One pinion serves two places in a pool robot's wheel drive: it drives the wheel's ring gear, and it takes power off that ring for a brush.

Distances are from the robot's middle, outward. The ring has 90 internal teeth, module 2, 20 degrees, from 173.5 to 190.5; its centre is 74 mm away. For draft, the ring's teeth are 0.17 mm under their nominal thickness at 190.5 and 0.61 mm under it at 173.5. We want 0.5 mm of backlash for sand. Screw heads on the wheel pass at 187.5. The wheel is pushed on from outside, over the teeth.

The HDPE bush has its face at 172.1. Its bore is 16.25 mm there and narrows 0.55 degrees a side down to 143.9. Inside it waits a hub with its face at 143.4 and a hexagonal socket, 13.13 mm across flats there, tapering alike to its floor at 135. A 3.5 × 9.5 thread-forming screw enters that floor, driven from the wheel's side.

Torque: 0.57 N m, or 1.7 in a jam, at 84 rpm under water. 120,000 a year.

A centre distance of 74 mm with 90 teeth at module 2 leaves 16 teeth for the pinion. In a jam they carry 1.7 N m / 16 mm, or 107 N. At a tooth's tip that force has a lever of 4.2 mm on a root 3.1 mm thick. Over 10 mm of face that is about 28 MPa, less than half of what moulded acetal yields at, and acetal needs no grease in water. But acetal cracks from a notch, and sharp corners at the roots would be just that: they have a radius of 0.5 mm, which the ring's tips clear by 0.7 mm.

Teeth, journal and hexagon are one piece. The journal tapers with its bush and keeps 0.25 mm of clearance. The hexagon is 13 mm across flats, 0.15 under its socket, and carries the torque; the screw only holds the hub on.

The piece is hollow from the wheel's side. That keeps the walls near 2.5 mm under the teeth and in the journal, so they shrink evenly, and it lets the screw and driver reach a 2 mm floor at the hexagon's end. The teeth run from 172.4 to 185, clear of the passing screw heads. Their outer ends are bevelled so that the ring finds them, and the hexagon has a lead-in for its socket.

The drafts would make the backlash too large. At 173.5 the ring's teeth are 0.61 mm under their nominal thickness, and a pinion thinned by its own half of the backlash would be 0.22 under, which makes 0.83 mm. So the pinion's teeth are 0.33 mm thicker than that, or 0.11 over their nominal thickness there. This leaves 0.5 mm, and the opposed drafts keep it so all along the face.

CAD program (CadQuery, mm):

```python
"""Pinion. Runs in the ring gear; its hexagon takes an intermediate gear or a brush. Hexagon and teeth end in lead-ins."""

import math
import cadquery as cq

LEAST = 0.55
CLEAR = {2.9: 3.2, 3.5: 3.9, 4: 4.5, 4.2: 4.6}


def tan(angle):
    return math.tan(math.radians(angle))


def polar(radius, angle, centre=(0, 0)):
    return centre[0] + radius * math.cos(math.radians(angle)), centre[1] + radius * math.sin(math.radians(angle))


MODULE, BACKLASH = 2, 0.5
DRAFT_GAP, ROOT_R = 0.33, 0.5  # the backlash that the drafts of ring and pinion would add; the radius at the teeth's roots
PINION_TEETH = 16
HEX_AF, HEX_END, HEX_ROOT, JOURNAL_D, PINION_IN, PINION_OUT = 13, 135, 143.5, 16, 172.4, 185


def turned(profile):
    """A half section (r, z), revolved about z."""
    return cq.Workplane("XZ").polyline(profile).close().revolve(360, (0, 0, 0), (0, 1, 0))


def hexagon(af, z0, z1, draft):
    """A hexagon at z0, drawn to z1 with its sides leaning in by the draft."""
    end_af = af - 2 * abs(z1 - z0) * tan(draft)
    return (
        cq.Workplane("XY", origin=(0, 0, z0))
        .polygon(6, 2 * af / math.sqrt(3))
        .workplane(offset=z1 - z0)
        .polygon(6, 2 * end_af / math.sqrt(3))
        .loft(ruled=True)
    )


def rounded_root(foot, middle, room):
    """The rounds from a root into its two flanks. The flanks stand so many degrees from its middle, and are radial at their feet."""
    rounds = []
    for s in (1, -1):
        flank = middle - s * room
        centre = polar(ROOT_R, flank + s * 90, polar(foot, flank))
        rounds.append([polar(ROOT_R, flank - s * (90 + (90 - room) * k / 4), centre) for k in range(5)])
    return rounds


def gear_outline(teeth, z, thin, size=1):
    """Involute teeth of 20 degrees, one centred on +x, each thinner by so much; the whole is scaled by size."""
    pitch = MODULE * teeth / 2
    base = pitch * math.cos(math.radians(20))
    root, tip = pitch - 1.25 * MODULE, pitch + MODULE

    def half_angle(r):
        pressure = math.acos(min(base / r, 1))
        return 90 / teeth + math.degrees(-thin / 2 / pitch + tan(20) - math.radians(20) - math.tan(pressure) + pressure)

    room = 180 / teeth - half_angle(root)
    foot = root + ROOT_R * tan(45 - room / 2)  # where a flank meets its round
    radii = [foot + (tip - foot) * k / 5 for k in range(6)]
    wire = cq.Workplane("XY", origin=(0, 0, z))
    for k in range(teeth):
        middle = 360 * k / teeth
        flanks = [[polar(r, middle + way * half_angle(r)) for r in radii] for way in (-1, 1)]
        rounds = rounded_root(foot, middle + 180 / teeth, room)
        up, down, first, last = ([(size * x, size * y) for x, y in curve] for curve in flanks + rounds)
        wire = (
            wire.spline(up)
            .lineTo(*down[-1])
            .spline(down[::-1])
            .spline(first)
            .lineTo(*last[-1])
            .spline(last[::-1])
        )
    return wire.close().val()


def gear(teeth, z0, z1):
    """Teeth that are thickest at z0, with half a degree of draft."""
    lean = abs(z1 - z0) * tan(LEAST)
    thin = BACKLASH / 2 - DRAFT_GAP
    start = gear_outline(teeth, z0, thin - lean / 2)
    end = gear_outline(teeth, z1, thin + 1.5 * lean, size=1 - lean / (MODULE * teeth / 2))
    return cq.Workplane(obj=cq.Solid.makeLoft([start, end], True))


tip = MODULE * (PINION_TEETH / 2 + 1)
journal_end = JOURNAL_D / 2 - (PINION_IN + 1 - HEX_ROOT) * tan(LEAST)

pinion = (
    gear(PINION_TEETH, PINION_IN, PINION_OUT)
    .cut(turned([(tip - 2.5, PINION_OUT), (tip + 1, PINION_OUT), (tip + 1, PINION_OUT - 2.2)]))
    .union(turned([(0, PINION_IN + 1), (JOURNAL_D / 2, PINION_IN + 1), (journal_end, HEX_ROOT), (0, HEX_ROOT)]))
    .union(hexagon(HEX_AF, HEX_ROOT + 1, HEX_END, LEAST).intersect(hexagon(HEX_AF - 1.2, HEX_END, HEX_ROOT + 1, -30)))
    .cut(turned([(0, HEX_END + 2), (4.1, HEX_END + 2), (4.2, HEX_ROOT + 2), (5.1, HEX_ROOT + 4), (5.4, PINION_IN + 3), (10.8, PINION_IN + 3), (11, PINION_OUT + 1), (0, PINION_OUT + 1)]))
    .cut(cq.Workplane("XY", origin=(0, 0, HEX_END - 1)).circle(CLEAR[3.5] / 2).extrude(4))
)

result = pinion
```
